Three hydraulic booms bolt to an upright face plate on a drilling rig. Two side plates behind it stand on the frame's rails and carry the booms' moment down. Design the side plate; 120 a year.

Datum: the rail's top edge, and the face plate's rear surface.
- The rail is 31.75 mm thick, directly below.
- The face plate reaches 1,220 mm up, where a top plate closes the tower.
- A vertical flange plate stands 295 mm behind the face plate and reaches 720 mm up.
- Ahead of the face plate, a buttress in the same plane continues the foot to 460 mm ahead of the datum. The flange adds 25 mm behind.
- Moment in this plane: 270 kNm per side.
- Hoses and cables up to 32 mm thick must cross through it about 470 mm up.

The side plate is the web between the face plate and the rear flange. It is plasma-cut from 31.75 mm S355, the same thickness as the rail, so the force runs straight down from plate to rail.

On its own 295 mm foot it would fail: 270 kNm over 31.75 × 295²/6 = 460,000 mm³ is 587 MPa. With the buttress and flange the foot is 780 mm long, and the nominal stress falls to 84 MPa. All these edges must therefore be fully welded.

The plate is 1,220 mm high. The moment falls towards the top, so the rear edge slopes forward above the flange and leaves 190 mm there. A 200 mm radius eases the bend in that edge. One 140 mm hole, 470 mm up and 150 mm behind the face plate, passes the hoses and cables near the middle of the web. The middle of the section that bends lies 118 mm farther forward, because at that height the buttress still reaches 256 mm ahead of the datum and makes the section 576 mm long. If a plain 31.75 mm section of that length took the whole 270 kNm, the stress would be 154 MPa at its edges and 63 MPa at the hole's centre. The hole, with its centre only 170 mm from the section's rear edge, raises this to about 310 MPa at its rear rim (2.03 times the 154 MPa), under the 345 MPa yield of S355 at this thickness; the widths of the face plate and flange, left out here, lower it.

The model, in FreeCAD:

```python
"""Tower side. x runs forward from the rig's rear axle and y up from the floor: the face plate's rear surface is at x = 3800.15 and the rail's top edge at y = 1080."""

import FreeCAD as App
import Part
from FreeCAD import Vector

T25 = 25.4
T32 = 31.75
T38 = 38.1

LUG_REACH = 130
BOOM_Y = 4000
RAIL_TOP = 1080
DECK_END = 3480
FACE_Y = BOOM_Y - LUG_REACH - T38
TOWER_BACK = DECK_END
TOWER_TOP = 2300
STAY_ZS = (560, 1800)


def make_tower_side():
    back = TOWER_BACK + T25
    bend = Vector(back, STAY_ZS[1] + 40, 0)
    points = [(back, RAIL_TOP), (FACE_Y - T32, RAIL_TOP), (FACE_Y - T32, TOWER_TOP), (TOWER_BACK + 130, TOWER_TOP), (bend.x, bend.y)]
    corners = [Vector(x, y, -T32 / 2) for x, y in points]
    side = Part.Face(Part.makePolygon(corners + corners[:1])).extrude(Vector(0, 0, T32))
    side = side.makeFillet(200, [e for e in side.Edges if e.CenterOfMass.distanceToPoint(bend) < 0.01])
    return side.cut(Part.makeCylinder(140 / 2, T32 + 2, Vector(3650, 1550, -T32 / 2 - 1)))


result = make_tower_side()
Part.show(result)
```
